Please design the box that closes the rear of the robot's base and carries its cable socket. Heights are from the floor, widths from the centre line, depths from the base's rear face.

- Base: opening 92 wide, from 33 to 168 high; M4 threads at (±53, 40), (±53, 110) and (0, 175).
- Black plastic hood: lies on a plane at depth 27, covers ±48 from 12 to 178 high, and takes M4 screws at (±41) × (28, 85, 168).
- Socket: body 44 × 56, centred at height 74, seated on the hood's plane, M3 screws on 32 × 68.
- Circuit board: 90 × 46, centred at height 142, back at depth 16, M3 screws on 81 × 37.
- Earth ring: M4 screw, 33 left of centre seen from behind, height 90, depth 16.

There is 200 V inside, so the box must be earthed. Stay within ±62 and between 5 and 185 high. Indoors, IP40; 1,500 a year.

Earthing calls for metal, and the shape is an open tray, so I sand cast it in A356 without a core. The pattern draws straight out: the inside tapers by about 2.4°, and the walls grow from 3.9 mm at the rim to 5.2 mm at the floor.

The tray measures 120 × 174 × 27 mm. Its floor is 6 mm thick, which gives the hood's M4 screws over eight threads. Both faces are milled, one to seal on the base and one for hood and socket. The socket's window is cut 0.4 mm larger than its body.

Five bosses run the full depth, so the M4 screws clamp metal and don't bend the floor. Their heads are sunk 5 mm, because the top one lies under the hood.

The board stands on four posts, 5 mm high and milled level together. Their M3 holes are blind, so they don't open into the hood. A fifth post has a bare spot-faced top for the earth ring.

The part in CadQuery (millimetres):

```python
"""Connector box.

z is the height from the floor and y the width, plus to the right seen from behind. x runs rearward, with the base's rear face at x = 135, so a depth is x - 135."""

import math
import cadquery as cq

PITCH = {3: 0.5, 4: 0.7, 5: 0.8, 6: 1.0, 8: 1.25, 12: 1.0}
TAP_DRILL = {3: 2.5, 4: 3.3, 5: 4.2, 6: 5.0, 8: 6.8, 12: 11.0}
CLEARANCE = {3: 3.4, 4: 4.5, 5: 5.5, 6: 6.6, 8: 9.0}
COUNTERBORE = {3: 6.5, 4: 8.0, 5: 9.5, 6: 11.0, 8: 14.5}
REAR_FACE = 135
CONNECTOR_HALF, CONNECTOR_BOTTOM, CONNECTOR_TOP, CONNECTOR_FACE, CONNECTOR_WALL = 60, 8, 182, 162, 6
CABLE_HEIGHT = 74
CONNECTOR_SCREWS = [(y, z) for y in (-53, 53) for z in (40, 110)] + [(0, 175)]
HOOD_SCREWS = [(y, z) for y in (-41, 41) for z in (28, 85, 168)]
BOARD_HOLES = (81, 37)
BOARD_X = 151
BOARD_Z = 142
SOCKET, SOCKET_HOLES = (44, 56), (32, 68)  # the machine cable's socket
EARTH = (-33, BOARD_Z - 52)


def corners(width, height, z):
    return [(i * width / 2, z + j * height / 2) for i in (-1, 1) for j in (-1, 1)]


def tapered(levels):
    """A drafted body: the rim's outline at each (height over the rear face, inset)."""
    sections = [
        cq.Sketch()
        .rect(2 * (CONNECTOR_HALF - inset), CONNECTOR_TOP - CONNECTOR_BOTTOM - 2 * inset)
        .vertices()
        .fillet(7 - inset)
        .reset()
        .moved(cq.Location((0, 0, h)))
        for h, inset in levels
    ]
    middle = (CONNECTOR_BOTTOM + CONNECTOR_TOP) / 2
    return cq.Workplane("YZ", origin=(REAR_FACE, 0, middle)).placeSketch(*sections).loft(ruled=True)


def post(place, x0, x1, r0, r1):
    """A drafted round post along x."""
    return cq.Solid.makeCone(r0, r1, x1 - x0, cq.Vector(x0, *place), cq.Vector(1, 0, 0))


depth = CONNECTOR_FACE - REAR_FACE
board_screws = corners(*BOARD_HOLES, BOARD_Z)

# skin
hollow = tapered([(-3, 4), (depth - CONNECTOR_WALL, 5)])
for place in CONNECTOR_SCREWS:
    hollow = hollow.cut(post(place, REAR_FACE - 4, CONNECTOR_FACE, 6.5, 7.7))
for place in board_screws:
    hollow = hollow.cut(post(place, BOARD_X - 1.5, BOARD_X + 8, 3.6, 4.0))
hollow = hollow.cut(post(EARTH, BOARD_X - 1.5, BOARD_X + 8, 5, 5.4))

piece = tapered([(-2, 0.3), (depth - CONNECTOR_WALL, -0.2), (depth + 2, 0.3)]).cut(hollow)

# rim and hood face
piece = piece.intersect(cq.Workplane("YZ", origin=(REAR_FACE, 0, 95)).rect(180, 240).extrude(depth))

# board posts and earth post
piece = piece.cut(
    cq.Workplane("YZ", origin=(BOARD_X, 0, BOARD_Z)).rect(BOARD_HOLES[0] + 12, BOARD_HOLES[1] + 12).extrude(-2)
)
piece = piece.cut(cq.Workplane("YZ", origin=(BOARD_X, *EARTH)).circle(6).extrude(-2.5))

# socket window
window = cq.Workplane("YZ", origin=(CONNECTOR_FACE + 0.5, 0, CABLE_HEIGHT)).rect(SOCKET[0] + 0.4, SOCKET[1] + 0.4)
piece = piece.cut(window.extrude(-CONNECTOR_WALL - 1).edges("|X").fillet(5.5))

# board
core = TAP_DRILL[3] / 2
drilled = 7.5 + 2.5 * PITCH[3]
tap = (
    cq.Workplane("XY")
    .polyline(
        [
            (-1, 0),
            (-1, 1.5),
            (7.5, 1.5),
            (7.5, core),
            (drilled, core),
            (drilled + core * math.tan(math.radians(20)), 0),
        ]
    )
    .close()
    .revolve(360, (0, 0), (1, 0))
)
for y, z in board_screws:
    piece = piece.cut(tap.translate((BOARD_X, y, z)))

# base, socket, hood and earth
result = (
    piece.copyWorkplane(cq.Workplane("YZ", origin=(CONNECTOR_FACE, 0, 0)))
    .pushPoints(CONNECTOR_SCREWS)
    .cboreHole(CLEARANCE[4], COUNTERBORE[4], 5)
    .pushPoints(corners(*SOCKET_HOLES, CABLE_HEIGHT))
    .hole(3)
    .pushPoints(HOOD_SCREWS + [EARTH])
    .hole(4)
)
```
